The main window of our vending kiosk should have a glowing cyan outline. We need the piece that glows, 200 a year.

It sits on the flat, powder-coated front of a steel door. Taking the window's centre as datum, the opening is 614 wide and 536 high with 50 mm corners, and the view must stay clear. Two LED strips, 200 × 5 mm, lie in 204 × 6 mm slots in the door skin. They are centred left to right, 12 mm outside the opening's top and bottom edges. The slots must not show.

It carries no load but its own weight and a wiping cloth. It lives indoors, within reach of children.

The outline has to glow round the whole window, so the piece is one unbroken ring of opal cyan acrylic, lit from behind along its whole length; through a clear tint the slots would show. It is laser-cut from 5 mm sheet, which also leaves smooth edges for the light to leave by.

The two short strips can't do that. Light that enters a flat sheet through its back mostly leaves through its front, and little is led along it. They light about 400 mm of a ring 2260 mm long, and the middles of its sides lie some 470 mm from the nearest strip. So a groove 7 mm wide and 2 mm deep is milled all round the middle of the ring's back. It goes over a single LED strip, stuck to the door.

The door's designer is asked for that strip in place of the two short ones: 12 V, 6 mm wide, 2260 mm long, up to 2 mm thick and of the kind that bends sideways. It may take 11 W, which is 7 W more than the two short ones. Its ends stop some 4 mm apart over one of the slots. The groove reaches 11.5 mm from the opening and the slot begins at 12 - 3 = 9 mm, so 2.5 mm of the slot lies open to the groove, and the two leads, 1.5 mm thick, go through there.

The slots reach 12 + 3 = 15 mm from the opening. A 16 mm band covers them with 1 mm to spare. The inside matches the opening exactly, 614 × 536 with 50 mm corners. The outside is 646 × 568 with 66 mm corners, so the band keeps its width round the bends.

There are no screw holes, which would show as dark spots. Acrylic foam tape, on the 4.5 mm left on each side of the groove, holds the ring to the coated steel and gives a little as the two expand differently.

CAD program (CadQuery, mm):

```python
"""Window light, in the kiosk's coordinates: the window's centre is at x = 923, z = 934, the door's face is y = 0, and the front looks to -y."""

import cadquery as cq

GOLD = 5
WINDOW = (616, 1230, 666, 1202)
LED_GROOVE = (4.5, 11.5, 2)  # in the back, over the LED strip: its two sides, measured out from the opening, and its depth


def grown(by, thick):
    """The window's rounded outline, grown all round, as a plate that stands on y = 0 and faces the front."""
    x0, x1, z0, z1 = WINDOW
    return (
        cq.Workplane("XZ", origin=((x0 + x1) / 2, 0, (z0 + z1) / 2))
        .rect(x1 - x0 + 2 * by, z1 - z0 + 2 * by)
        .extrude(thick)
        .edges("|Y")
        .fillet(50 + by)
    )


def make_window_light():
    """The ring, with a groove all round its back."""
    near, far, deep = LED_GROOVE
    ring = grown(16, GOLD).cut(grown(0, GOLD))
    groove = grown(far, deep).cut(grown(near, deep))
    return ring.cut(groove)


result = make_window_light()
```
